This panel closes a keyboard drawer in the front of a workshop desk and takes the pull of the hand, about 100 N. The opening in the desk's skin is 640 mm wide and 68 high. Heights count from its lower edge, depths from the skin's outer face.

Behind the panel comes a sheet tray, 600 mm wide, from height 10 to 52, whose front edge lies 6.8 mm outside the skin and is welded to the panel. The drawer slides start at a depth of 20 mm. A bought folding pull sits in the middle at height 33.5: it has a 70 by 14 mm pocket, a 100 by 19 mm flange and two M4 studs 85 mm apart. The mouse's lead, 2.5 mm thick, enters the desk through the gap above the panel. Knees and chairs knock against the panel. The quantity is 200 a year.

A single flat sheet 636 mm long would dent and show a sharp edge, so I fold all four sides back by 18 mm. That makes a shallow pan in which 1.21 mm DC01 is stiff enough, and the edges that a knee meets are rounded. It is laser cut and folded on a press brake; the corners stay open, so they need no welding.

At 636 by 63 mm the pan leaves 2 mm at each side of the opening and 5 mm in height: 2 mm below and 3 mm above, where the mouse's lead passes. Its face stands 8 mm outside the skin, which puts the back of the sheet on the tray's front edge. The lips then end at a depth of 10 mm, clear of the slides.

The cut-out for the pull is 70.6 by 14.6 mm, 0.3 mm larger than the pocket on each side and hidden by the flange. Two 4.5 mm holes take the studs.

CAD program (CadQuery, mm):

```python
"""Drawer front, from the middle of its outer face: 33.5 above the opening's lower edge and 8 outside the skin; y up, z into the desk."""

import cadquery as cq

CLEARANCE = {2: 2.4, 3: 3.4, 4: 4.5, 5: 5.5, 6: 6.6, 8: 9}
DRAWER_T = 1.21
DRAWER_FRONT = (636, 63)
DRAWER_LIP = 18
PULL_POCKET = (70, 14)
PULL_STUD = 42.5


def channel(size, length, depth, t):
    """A sheet size wide in x and length long in y, folded up to depth along both long edges; the inside radius is t."""
    centered = (True, True, False)
    inside = (
        cq.Workplane("XY", origin=(0, 0, t))
        .box(size - 2 * t, length, depth, centered=centered)
        .edges("|Y and <Z")
        .fillet(t)
    )
    return (
        cq.Workplane("XY")
        .box(size, length, depth, centered=centered)
        .edges("|Y and <Z")
        .fillet(2 * t)
        .cut(inside)
    )


def pan(w, h, depth, t):
    """A sheet w by h on z = 0, folded up to depth along its four sides, with open corners."""
    inset = 2 * t + 0.5
    ends = channel(w, h - 2 * inset, depth, t)
    long_sides = channel(h, w - 2 * inset, depth, t).rotate((0, 0, 0), (0, 0, 1), 90)
    return ends.union(long_sides)


pocket = (
    cq.Workplane("XY")
    .rect(PULL_POCKET[0] + 0.6, PULL_POCKET[1] + 0.6)
    .extrude(DRAWER_T)
    .edges("|Z")
    .fillet(1)
)
studs = (
    cq.Workplane("XY")
    .pushPoints([(s * PULL_STUD, 0) for s in (-1, 1)])
    .circle(CLEARANCE[4] / 2)
    .extrude(DRAWER_T)
)

result = pan(*DRAWER_FRONT, DRAWER_LIP, DRAWER_T).cut(pocket).cut(studs)
```
